The pin on which a drone's folding arm turns. It is fitted once and stays in for the life of the arm.
- It passes through three lugs in line: an outer one of 18.7 mm, a middle one of 32 mm and another of 18.7 mm, with gaps of 0.3 mm between them, 70 mm over all. The holes are 6.0 mm, in aluminium.
- In flight the middle lug pulls against the outer two with 1.38 kN. On the ground the arm is folded through 80° by hand, several times a week.
- It must not work its way out under rotor vibration, yet must come out for repair with hand tools.
- Rain and grit reach it.
- 240 a year.

Shear is easy here. Two shear planes share 1.38 kN, so a 5.95 mm shank sees about 25 MPa. Bending is harder on it. With the load spread evenly along the lugs, each half of 690 N has an arm of 17.65 mm; that is 12.2 N m, or about 590 MPa. Soft 420 stainless yields at about 350 MPa, but hardened to about 50 HRC it yields at some 1300. So bending asks for a hard pin, as does wear from grit and repeated folding: 420 stainless, hardened to about 50 HRC. The pin is turned, hardened, and then ground on the shank, because heat treatment would spoil a finished fit. It has 0.05 mm of play in the 6.0 mm holes.

A head 10 mm across and 2 mm thick stops it at one end. At the other, a 5 mm groove takes a standard retaining clip that comes off with pliers. The groove starts 70.3 mm from the head, so the 70 mm stack keeps 0.3 mm of end play and is never pinched.

Beyond the groove 1.75 mm of full-diameter shank backs the clip. The tip has a 0.5 mm chamfer to find its way through three lugs.

CAD program (CadQuery, mm):

```python
"""Hinge pin."""

import cadquery as cq

LEAD_IN = 0.5
SPUR_HALF = 35
HINGE_D = 6
PIN_PLAY, PIN_HEAD, PIN_TAIL, CLIP_GROOVE = 0.05, (10, 2), 3, (5, 0.75)  # groove for DIN 6799 5
PIN_GRIP = 2 * SPUR_HALF + 0.3


def hinge_pin_profile():
    r, groove, end = (HINGE_D - PIN_PLAY) / 2, CLIP_GROOVE[0] / 2, PIN_GRIP + PIN_TAIL
    return [(0, -PIN_HEAD[1]), (PIN_HEAD[0] / 2, -PIN_HEAD[1]), (PIN_HEAD[0] / 2, 0),
            (r, 0), (r, PIN_GRIP), (groove, PIN_GRIP), (groove, PIN_GRIP + CLIP_GROOVE[1]),
            (r, PIN_GRIP + CLIP_GROOVE[1]), (r, end - LEAD_IN), (r - LEAD_IN, end), (0, end)]


result = (
    cq.Workplane("XZ")
    .polyline(hinge_pin_profile())
    .close()
    .revolve(360, (0, 0), (0, 1))
)
```
